Please design the body of a right-angle tube union. It carries acids, peroxide, ammonia and ultrapure water between two flared tubes, at 13.1 bar cold and 6.2 bar at 100 °C, with no dead pockets.

Measure along each leg from the corner centre. A nut with a 3/4-20 UNEF thread, 12 mm deep, clamps each tube. Tight, its mouth is at 16.0 mm. Empty, it must stop at 14.2 mm without touching the sealing face. Its mouth is 25.3 mm across. Its 45-degree collar meets a 13.0 mm bore 22.5 mm from the mouth.

The tube's bore is 9.56 mm. Its cuff is 13.5 mm inside, with a 45-degree slope 1.4 mm thick, and covers 11 ±0.5 mm from your tip.

Each nut pulls with up to 1180 N. Fitters hold one leg against 2.6 N m on the other. Leave somewhere to pass a 3.6 mm cable tie. We need 30,000 a year.

The liquids and the heat call for PFA. At 30,000 a year it is injection moulded, with straight cores that meet on a mitre and a ball-shaped outer turn that leaves no pocket.

Working back from the nut's collar through 1.4 mm of tube puts the nose tip at 37.7 mm. The nose is 13.5 mm long, so the longest cuff still ends 2 mm short of the thread and seats on the 45-degree tip. The bore is 9.65 mm at the tip and narrows to 9.0 mm at the corner for draft.

The 24 mm flange has its face at 14.2 mm, where it stops an empty nut. Behind it the leg is 15 mm across: 2.6 N m bends it to 2600 / 286 mm³ = 9 MPa, under the 14 MPa or so at which PFA yields.

A 3.2 mm web braces the inside corner, and its 4.8 mm eye takes the tie. The gate enters the thick wall beside one flange, away from both noses.

The model, in FreeCAD:

```python
"""Body."""

from math import radians, sin, tan
import FreeCAD as App
import Part
from FreeCAD import Vector

DRAFT, EYE_DRAFT = 0.5, 1  # degrees; none on threads, seats and lands
SLOPE = tan(radians(DRAFT))
CUFF_L, CUFF_GAP = 11, 2.5  # the tube is flared 11 +/-0.5 deep from the nose tip, and ends clear of the thread
THREAD_D = 19.05
THREAD_CHAMFER = 0.7
LEG_D = 15
FLANGE_D, FLANGE_AT, FLANGE_T, FLANGE_BACK_ANGLE, FLANGE_EDGE = 24, 12.7, 1.5, 30, 0.3
WEB_T, WEB_HOLLOW = 3.2, 0.9
EYE_D, EYE_AT = 4.8, 9.6
THREAD_L, FLANGE_ROOT_R = 10, 0.4  # 5.6 full turns engage as the nut lands on the tube
NOSE_D, NOSE_L, NOSE_BLEND, NOSE_ROOT_R = 13.5, CUFF_L + CUFF_GAP, 2, 0.5
BORE_D, BORE_LAND, TIP_LAND = 9.65, 1.5, 0.5
GATE_W, GATE_T = 7, 3.3  # two thirds as thick as the wall under the thread, which it packs
GATE_AT, GATE_PROUD = 12.1, 0.1
LEG_L = FLANGE_AT - (FLANGE_D - LEG_D) / 2 * tan(radians(FLANGE_BACK_ANGLE))
SEAT = FLANGE_AT + FLANGE_T
THREAD_END = SEAT + THREAD_L
TIP = THREAD_END + NOSE_L
TIP_R = BORE_D / 2 + TIP_LAND
MITRE = Vector(1, 0, 1)  # between the legs along +Z and -X


def round_corner(before, corner, after, radius):
    """Start, middle and end of the arc that rounds a corner."""
    a = (before - corner).normalize()
    b = (after - corner).normalize()
    half = a.getAngle(b) / 2
    setback = radius / tan(half)
    middle = corner + (a + b).normalize() * (radius / sin(half) - radius)
    return corner + a * setback, middle, corner + b * setback


cone_start = Vector(NOSE_D / 2, 0, TIP - (NOSE_D / 2 - TIP_R))
nose_root = Vector(NOSE_D / 2 + NOSE_L * SLOPE, 0, THREAD_END)
turn_r = BORE_D / 2 - (TIP - BORE_LAND) * SLOPE

# One leg: flange, thread, flare nose and bore
tip_edge = Vector(TIP_R, 0, TIP)
thread_start = Vector(THREAD_D / 2, 0, SEAT)
thread_top = Vector(THREAD_D / 2, 0, THREAD_END - THREAD_CHAMFER)
thread_edge = Vector(THREAD_D / 2 - THREAD_CHAMFER, 0, THREAD_END)
flange_edge = Vector(FLANGE_D / 2 - FLANGE_EDGE, 0, SEAT)
nose_arc = round_corner(nose_root, cone_start, tip_edge, NOSE_BLEND)
nose_root_arc = round_corner(thread_edge, nose_root, cone_start, NOSE_ROOT_R)
flange_root_arc = round_corner(flange_edge, thread_start, thread_top, FLANGE_ROOT_R)
wall = Part.Wire([
    Part.makePolygon([
        nose_arc[2], tip_edge,
        Vector(BORE_D / 2, 0, TIP), Vector(BORE_D / 2, 0, TIP - BORE_LAND),
        Vector(turn_r, 0, 0), Vector(LEG_D / 2, 0, 0), Vector(LEG_D / 2, 0, LEG_L),
        Vector(FLANGE_D / 2, 0, FLANGE_AT), Vector(FLANGE_D / 2, 0, SEAT - FLANGE_EDGE),
        flange_edge, flange_root_arc[0],
    ]),
    Part.Arc(*flange_root_arc).toShape(),
    Part.makePolygon([flange_root_arc[2], thread_top, thread_edge, nose_root_arc[0]]),
    Part.Arc(*nose_root_arc).toShape(),
    Part.makeLine(nose_root_arc[2], nose_arc[0]),
    Part.Arc(*nose_arc).toShape(),
])
leg = Part.Face(wall).revolve(Vector(0, 0, 0), Vector(0, 0, 1), 360)

# The second leg meets it on the mitre
beyond = Part.Face(Part.makePolygon([
    Vector(FLANGE_D, -FLANGE_D, -FLANGE_D),
    Vector(-FLANGE_D, -FLANGE_D, FLANGE_D),
    Vector(-FLANGE_D, -FLANGE_D, -FLANGE_D),
    Vector(FLANGE_D, -FLANGE_D, -FLANGE_D),
])).extrude(Vector(0, 2 * FLANGE_D, 0))
leg = leg.cut(beyond)
body = leg.fuse(leg.mirror(Vector(0, 0, 0), MITRE))

# Ball heel
ball_r = LEG_D / 2
half_ring = Part.Wire([
    Part.Arc(Vector(0, -ball_r, 0), Vector(ball_r, 0, 0), Vector(0, ball_r, 0)).toShape(),
    Part.makeLine(Vector(0, ball_r, 0), Vector(0, turn_r, 0)),
    Part.Arc(Vector(0, turn_r, 0), Vector(turn_r, 0, 0), Vector(0, -turn_r, 0)).toShape(),
    Part.makeLine(Vector(0, -turn_r, 0), Vector(0, -ball_r, 0)),
])
heel = Part.Face(half_ring).revolve(Vector(0, 0, 0), Vector(0, 1, 0), 90)
body = body.fuse(heel).removeSplitter()

# Web between the flanges
side = FLANGE_AT - BORE_D / 2
web = Part.makeBox(side, WEB_T, side, Vector(-FLANGE_AT, -WEB_T / 2, FLANGE_AT - side))
web = web.cut(Part.makeCylinder(WEB_HOLLOW, 2 * WEB_T, Vector(-FLANGE_AT, -WEB_T, FLANGE_AT), Vector(0, 1, 0)))
body = body.fuse(web).removeSplitter()

# Eye, widening to both sides
for way in (-1, 1):
    body = body.cut(Part.makeCone(EYE_D / 2, EYE_D / 2 + LEG_D / 2 * tan(radians(EYE_DRAFT)), LEG_D / 2,
                                  Vector(-EYE_AT, 0, EYE_AT), Vector(0, way, 0)))

# Trimmed stub of the gate, behind one flange
gate_x = LEG_D / 2
flat = (GATE_W - GATE_T) / 2
low, high = GATE_AT - GATE_T / 2, GATE_AT + GATE_T / 2
slot = Part.Wire([
    Part.makeLine(Vector(gate_x, -flat, low), Vector(gate_x, flat, low)),
    Part.Arc(Vector(gate_x, flat, low), Vector(gate_x, GATE_W / 2, GATE_AT), Vector(gate_x, flat, high)).toShape(),
    Part.makeLine(Vector(gate_x, flat, high), Vector(gate_x, -flat, high)),
    Part.Arc(Vector(gate_x, -flat, high), Vector(gate_x, -GATE_W / 2, GATE_AT), Vector(gate_x, -flat, low)).toShape(),
])
gate = Part.Face(slot).extrude(Vector(FLANGE_D / 2 + GATE_PROUD - gate_x, 0, 0))
body = body.fuse(gate).removeSplitter()

result = body
Part.show(result)
```
